Where a gripper's piston rod leaves its cylinder, it needs a bearing and a seal housing. Heights are from the cylinder's roof, upward.

- Wall: a 16 mm hole up to height 5.7, with a recess 19.4 mm wide and 1 mm deep at the cylinder side. Fitting is from inside the cylinder.
- The piston comes within 0.2 mm of the roof, so nothing may hang below it.
- Rod: 9.85 mm, ground, sliding 19 mm. Above height 9.6 it widens at the lowest position.
- Seal: O-ring 9.5 x 2 mm on the rod, lightly squeezed so that the gripper moves at 0.7 bar.
- Cylinder pressure up to 8 bar, tight round the outside too.
- Side load on the rod is carried elsewhere.
- -28 to 80 °C, greased at assembly.
- 300 a year.

Phosphor bronze is kind to a ground steel rod, and the part is a plain turning job with seat, bore and seal groove cut in one chucking.

Pressure decides the direction of fitting. The bush has a 19 mm flange, 1 mm thick, that lies flush in the recess. At 8 bar the air pushes it further into its seat with at least 100 N, so the press fit never has to hold it. The outside is 16.05 mm, pressed in with retaining compound to seal the joint, and has a 30° lead-in.

The bush is 9.3 mm long. It stands above the wall to gain bearing length and stops just short of where the rod widens.

The O-ring groove is 13.45 mm across. Round a 9.85 mm rod that leaves 1.8 mm for a 2 mm cord: 10% of squeeze, for low drag. The wall outside the groove is still 1.3 mm.

The part in FreeCAD (millimetres):

```python
"""Rod bush."""

import math
import FreeCAD as App
import Part
from FreeCAD import Vector

EDGE = 0.3
LEAD_ANGLE = 30  # lead-ins that a seal or a press fit passes
BUSH_SEAT_D, BUSH_BORE, BUSH_L, BUSH_LEAD = 16, 10, 9.3, 0.4
BUSH_D = BUSH_SEAT_D + 0.05  # press fit, sealed with retaining compound
FLANGE_D = 19
FLANGE_T = 1
ROD_GROOVE_D, ROD_GROOVE_W, ROD_GROOVE_Z = 13.45, 2.6, 2.2  # 10% of squeeze, to run at 0.7 bar


def tan(degrees):
    return math.tan(math.radians(degrees))


profile = [
    (BUSH_BORE / 2 + EDGE, 0), (FLANGE_D / 2 - EDGE, 0), (FLANGE_D / 2, EDGE),
    (FLANGE_D / 2, FLANGE_T), (BUSH_D / 2, FLANGE_T),
    (BUSH_D / 2, BUSH_L - BUSH_LEAD / tan(LEAD_ANGLE)), (BUSH_D / 2 - BUSH_LEAD, BUSH_L),
    (BUSH_BORE / 2 + EDGE, BUSH_L), (BUSH_BORE / 2, BUSH_L - EDGE), (BUSH_BORE / 2, EDGE)]
points = [Vector(x, 0, z) for x, z in profile]
face = Part.Face(Part.makePolygon(points + points[:1]))
bush = face.revolve(Vector(0, 0, 0), Vector(0, 0, 1), 360)
bush = bush.cut(Part.makeCylinder(ROD_GROOVE_D / 2, ROD_GROOVE_W, Vector(0, 0, ROD_GROOVE_Z)))

result = bush
Part.show(result)
```
